- Base of a motor's optical encoder, built and adjusted as a unit. Datum: its seat on the motor and the shaft axis, rearward positive.
- Motor: 38 bore, sealed; four M4 threads at radius 46, first at 39°; 3 mm dowel 27 below the axis. A coupling turns in front of the bearings: 27 diameter up to 0.2, and 13 up to 2.7.
- Spindle: two bearings 19 × 5, at 2.7 to 7.7 and 8.7 to 13.7; its flange begins at 14.7.
- Code disc: 44 diameter at 16.7.
- Circuit board: underside at 20; at radius 27, M2.5 screws at 30°, 150° and 270°, 3 mm dowels at 210° and 330°.
- Light source: 5.4 rim, seated at 8.7, radius 18.5, angle 0°; two legs bend outward below it.
- Cap: joint at 5.7, 78 bore 5 deep, sealed; four M3 at radius 46, first at 54°.
- IP67; 20,000 a year.

Disc, light and board must keep their places to each other, so one piece carries all three. Die casting in A380 forms the posts, hub and rim together; turning then makes the spigots, bearing bore and post tops true to one axis.

The bearing hub is 25 mm across and ends at 14.5 mm, just under the spindle's flange. Its 19.02 mm bore leaves a thin gap for bonding the outer rings, and a lip with a 16 mm bore stops the first one. In front, a recess of 31.5 mm clears the coupling.

Five posts rise past the disc to the board, three tapped and two reamed for dowels, so that screws clamp and dowels locate. A lower boss holds the light source, with a slot for its legs.

The outline is an octagon 85 mm across its level and upright flats and 99.7 mm across the diagonal ones, so that its corners take both screw circles. Each spigot has a groove that squeezes a 1.5 mm O-ring to 1.15 mm.

The part in FreeCAD (millimetres):

```python
"""Encoder plate. z = 0 is its seat on the motor, and y is up.

The values named _AT, except GLAND_AT, count from the motor's front flange face, 82.3 ahead of the seat.
"""

import math
import FreeCAD as App
import Part
from FreeCAD import Vector

PLATE_AT = 82.3
CAP_AT = 88
SPINDLE_BEARING_AT = 85
SNUG = 0.02
SLIP = 0.04
BOND = 0.1
CAP_PLAY = 0.3
STOCK = 0.5  # on cast faces that are machined
LEAD_IN, CAST_R = 0.5, 0.8
RUN_OUT = 2  # drilled beyond a thread
DRAFT = 1.5
CORE_DRAFT = 3
DOWEL_D = 3
DOWEL_IN = 4.5
DOWEL_DRILLED = 5.5
DOWEL_PLAY = 0.2
GLAND_DEEP = 1.15
GLAND_WIDE = 2
SPIGOT_L = 4.5
GLAND_AT = 1.2
RIB_T = 3.5
ENCODER_PILOT_D = 38
SPINDLE_BEARING = (10, 19, 5)
SPINDLE_WAVE = (18.6, 15.3, 0.25, 1)
OCTAGON, OCTAGON_SIDE, PLATE_T = 85, 56, CAP_AT - PLATE_AT
ENCODER_SCREW_R, PLATE_SCREW_ANGLE, CAP_SCREW_ANGLE = 46, 39, 54
M4_HOLE = 4.5
PLATE_FLOOR, PLATE_RIM_D, PLATE_RIM_IN, PLATE_HUB_D, PLATE_HUB_H = 4.2, 78, 72, 25, 14.5
RECESS_D, RECESS_AT, LIP_D = 31.5, 83.3, 16
POST_R = 27
POST_ANGLE = 30
POST_D = 5.5
POST_TAP = 6
SMALL_D = 2.5
SMALL_DRILL = 2.05
SPINDLE_STEP = 1
SPINDLE_FLANGE_T = 2
DISC_T = 1.1
LOCATOR_ANGLES = (330, 210)
LOCATOR_POST_D = 6.5
TRACK_R = 18.5
LIGHT_GAP = 0.5
MASK_T = 0.7
DETECTOR_T = 1
EMITTER_RIM_D = 5.4
EMITTER_AT = 91
EMITTER_SEAT = 2
EMITTER_BOSS_D = 8.5
EMITTER_KNEE = 2
LEG_SLOT_W = 4.4
SPINDLE_SHOULDER_AT = SPINDLE_BEARING_AT + 2 * SPINDLE_BEARING[2] + SPINDLE_WAVE[3]
DISC_AT = SPINDLE_SHOULDER_AT + SPINDLE_STEP + SPINDLE_FLANGE_T
BOARD_AT = DISC_AT + DISC_T + LIGHT_GAP + MASK_T + DETECTOR_T
Z = Vector(0, 0, 1)


def slope(angle):
    return math.tan(math.radians(angle))


def polar(r, angle):
    return r * math.cos(math.radians(angle)), r * math.sin(math.radians(angle))


def circle_of(r, angle, count=4):
    return [polar(r, angle + 360 * k / count) for k in range(count)]


PLATE_SCREWS = circle_of(ENCODER_SCREW_R, PLATE_SCREW_ANGLE)
CAP_SCREWS = circle_of(ENCODER_SCREW_R, CAP_SCREW_ANGLE)
POSTS = circle_of(POST_R, POST_ANGLE, 3)
LOCATORS = [polar(POST_R, angle) for angle in LOCATOR_ANGLES]
PLATE_DOWEL_XY = POSTS[2]


def section(points, rounds=()):
    """A closed outline; rounds: (index of a corner, radius)."""
    radii = dict(rounds)
    corners = []
    for k, corner in enumerate(points):
        if k not in radii:
            corners.append((corner, None, corner))
            continue
        back = (points[k - 1] - corner).normalize()
        ahead = (points[(k + 1) % len(points)] - corner).normalize()
        half = back.getAngle(ahead) / 2
        reach = radii[k] / math.tan(half)
        middle = corner + (back + ahead).normalize() * (radii[k] / math.sin(half) - radii[k])
        corners.append((corner + back * reach, middle, corner + ahead * reach))
    edges = []
    for k, (start, middle, end) in enumerate(corners):
        edges.append(Part.LineSegment(corners[k - 1][2], start).toShape())
        if middle is not None:
            edges.append(Part.Arc(start, middle, end).toShape())
    return Part.Wire(edges)


def turned(points, rounds=()):
    """A solid of revolution about z from its outline (r, z)."""
    outline = section([Vector(r, 0, z) for r, z in points], rounds)
    return Part.Face(outline).revolve(Vector(0, 0, 0), Z, 360)


def boss(d, length, draft=CORE_DRAFT):
    """A cast boss that stands on z = 0, with a cove at its root; d: across its top."""
    foot = d / 2 + length * slope(draft)
    return turned([(0, -0.2), (foot + 1.5, -0.2), (foot + 1.5, -0.1), (foot, 0), (d / 2, length), (0, length)], [(3, CAST_R)])


def drilled(d, deep, thread=0, thread_deep=0, point_angle=118):
    """A blind hole from z = 0 downward, with the drill's point and its thread at the major diameter."""
    mouth = [(thread / 2, 0), (thread / 2, -thread_deep), (d / 2, -thread_deep)] if thread else [(d / 2, 0)]
    return turned([(0, 0), *mouth, (d / 2, -deep), (0, -deep - d / 2 * slope(90 - point_angle / 2))])


def spigot(d, root, way, play=SLIP):
    """A spigot's outline (r, z) from its root outward, with the O-ring's groove and a lead-in."""
    r = (d - play) / 2
    steps = [(r, 0), (r, GLAND_AT), (d / 2 - GLAND_DEEP, GLAND_AT), (d / 2 - GLAND_DEEP, GLAND_AT + GLAND_WIDE),
             (r, GLAND_AT + GLAND_WIDE), (r, SPIGOT_L - LEAD_IN), (r - LEAD_IN, SPIGOT_L)]
    return [(x, root + way * z) for x, z in steps]


def octagon(z, grow=0):
    half, side = OCTAGON / 2 + grow, OCTAGON_SIDE / 2 + grow * slope(22.5)
    points = [(half, -side), (half, side), (side, half), (-side, half), (-half, side), (-half, -side), (-side, -half), (side, -half)]
    return section([Vector(x, y, z) for x, y in points], [(k, 2 + grow) for k in range(8)])


def leg_slot(z, r):
    left, right = TRACK_R, TRACK_R + EMITTER_BOSS_D
    return Part.Wire([
        Part.LineSegment(Vector(left, -r, z), Vector(right, -r, z)).toShape(),
        Part.Arc(Vector(right, -r, z), Vector(right + r, 0, z), Vector(right, r, z)).toShape(),
        Part.LineSegment(Vector(right, r, z), Vector(left, r, z)).toShape(),
        Part.Arc(Vector(left, r, z), Vector(left - r, 0, z), Vector(left, -r, z)).toShape()])


PLATE_FRONT = [(OCTAGON, 0), *spigot(ENCODER_PILOT_D, 0, -1)]
PLATE_BACK = [(OCTAGON, PLATE_T), *spigot(PLATE_RIM_D, PLATE_T, 1, CAP_PLAY)]
PLATE_BORE = [(SPINDLE_BEARING[1] / 2 + LEAD_IN, PLATE_HUB_H), ((SPINDLE_BEARING[1] + SNUG) / 2, PLATE_HUB_H - LEAD_IN),
              ((SPINDLE_BEARING[1] + SNUG) / 2, SPINDLE_BEARING_AT - PLATE_AT), (LIP_D / 2, SPINDLE_BEARING_AT - PLATE_AT), (LIP_D / 2, RECESS_AT - PLATE_AT)]
POST_H, EMITTER_BOSS_H = BOARD_AT - PLATE_AT, EMITTER_AT + EMITTER_SEAT - PLATE_AT


def emitter_boss():
    """The emitter's round boss and its rib to the hub, with rounded inner corners where they meet."""
    r, half, tall = EMITTER_BOSS_D / 2 + 0.4, (RIB_T + 1) / 2, EMITTER_BOSS_H - PLATE_FLOOR
    inset = tall * slope(CORE_DRAFT)
    angle = math.degrees(math.asin(half / r))
    neck = TRACK_R - math.sqrt(r ** 2 - half ** 2)
    root = PLATE_HUB_D / 2 + 1 - half

    barrel = Part.makeCone(r, r - inset, tall, Vector(TRACK_R, 0, PLATE_FLOOR), Z, 360 - 2 * angle)
    barrel.rotate(Vector(TRACK_R, 0, 0), Z, 180 + angle)

    rib = Part.Face(section([
        Vector(root, -half, PLATE_FLOOR), Vector(root, half, PLATE_FLOOR),
        Vector(root, half - inset, EMITTER_BOSS_H), Vector(root, inset - half, EMITTER_BOSS_H)])).extrude(Vector(neck - root, 0, 0))

    # the wedge between the rib's end and the barrel
    wedge = Part.Face(section([
        Vector(TRACK_R, 0, PLATE_FLOOR), Vector(neck, half, PLATE_FLOOR), Vector(neck, -half, PLATE_FLOOR)])).extrude(Vector(0, 0, tall))
    for y in (half, -half):
        wedge = wedge.cut(Part.makeCone(0, 2 * inset, 2 * tall, Vector(neck, y, PLATE_FLOOR)))
    return barrel.multiFuse([wedge, rib]).removeSplitter()


def plate_casting():
    lean, rim_top, tip, seat = slope(CORE_DRAFT), PLATE_T + SPIGOT_L, -SPIGOT_L - STOCK, SPINDLE_BEARING_AT - PLATE_AT + STOCK
    rim, hub, bore, pilot = PLATE_RIM_D / 2 + STOCK, PLATE_HUB_D / 2, SPINDLE_BEARING[1] / 2 - STOCK, ENCODER_PILOT_D / 2 + STOCK
    thick = PLATE_T + 2 * STOCK
    plate = Part.makeLoft([octagon(-STOCK), octagon(PLATE_T + STOCK, -thick * slope(DRAFT))], True, True)
    # spigot, bearing hub, rim, posts and the emitter's seat
    plate = plate.cut(Part.makeCylinder(rim + 1.5, 2 * OCTAGON, Vector(0, 0, -OCTAGON)))
    plate = plate.fuse(turned([
        (rim + 1.5, -STOCK), (pilot + 0.2, -STOCK), (pilot, tip), (RECESS_D / 2, tip), (RECESS_D / 2 - 0.4, RECESS_AT - PLATE_AT), (LIP_D / 2 - STOCK - 0.2, RECESS_AT - PLATE_AT),
        (LIP_D / 2 - STOCK, seat), (bore - (PLATE_HUB_H - seat) * lean, seat), (bore, PLATE_HUB_H), (hub, PLATE_HUB_H), (hub + (PLATE_HUB_H - PLATE_FLOOR) * lean, PLATE_FLOOR),
        (PLATE_RIM_IN / 2 - 0.4, PLATE_FLOOR), (PLATE_RIM_IN / 2, rim_top + STOCK), (rim, rim_top + STOCK), (rim + 0.2, PLATE_T + STOCK), (rim + 1.5, PLATE_T + STOCK)],
        [(1, CAST_R), (4, CAST_R), (7, CAST_R), (10, 1.5), (11, 1.5), (14, CAST_R)])).removeSplitter()
    bosses = [emitter_boss()]
    for places, d in ((POSTS, POST_D), (LOCATORS, LOCATOR_POST_D)):
        for x, y in places:
            bosses.append(boss(d, POST_H + STOCK - PLATE_FLOOR, 2).translated(Vector(x, y, PLATE_FLOOR)))
    plate = plate.multiFuse(bosses).removeSplitter()
    # for the emitter's legs
    deep = EMITTER_SEAT + EMITTER_KNEE + 1
    slot = Part.makeLoft([leg_slot(EMITTER_BOSS_H - deep, LEG_SLOT_W / 2 - deep * lean), leg_slot(EMITTER_BOSS_H, LEG_SLOT_W / 2)], True, True)
    return plate.cut(slot)


far, clear = POST_H + 1, (PLATE_RIM_IN / 2 + POST_R + POST_D / 2) / 2
plate = plate_casting()
plate = plate.cut(turned([*PLATE_FRONT, (0, -SPIGOT_L), (0, -far), (OCTAGON, -far)]))
plate = plate.cut(turned([*PLATE_BACK, (clear, PLATE_T + SPIGOT_L), (clear, POST_H), (PLATE_BORE[0][0], POST_H), *PLATE_BORE, (0, PLATE_BORE[-1][1]), (0, far), (OCTAGON, far)]))

holes = []
for places, d in ((PLATE_SCREWS, M4_HOLE), (CAP_SCREWS, 3)):
    for x, y in places:
        holes.append(Part.makeCylinder(d / 2, PLATE_T, Vector(x, y, 0)))
for x, y in POSTS:
    holes.append(drilled(SMALL_DRILL, POST_TAP + RUN_OUT, SMALL_D, POST_TAP).translated(Vector(x, y, POST_H)))
for x, y in LOCATORS:
    holes.append(drilled(DOWEL_D - SNUG, DOWEL_DRILLED).translated(Vector(x, y, POST_H)))
holes.append(Part.makeCylinder((EMITTER_RIM_D + BOND) / 2, EMITTER_SEAT, Vector(TRACK_R, 0, EMITTER_BOSS_H - EMITTER_SEAT)))
dowel_hole = drilled(DOWEL_D + DOWEL_PLAY, DOWEL_IN)
dowel_hole.rotate(Vector(0, 0, 0), Vector(1, 0, 0), 180)
dowel_hole.translate(Vector(*PLATE_DOWEL_XY, 0))
holes.append(dowel_hole)
for hole in holes:
    plate = plate.cut(hole)

result = plate.removeSplitter()
Part.show(result)
```
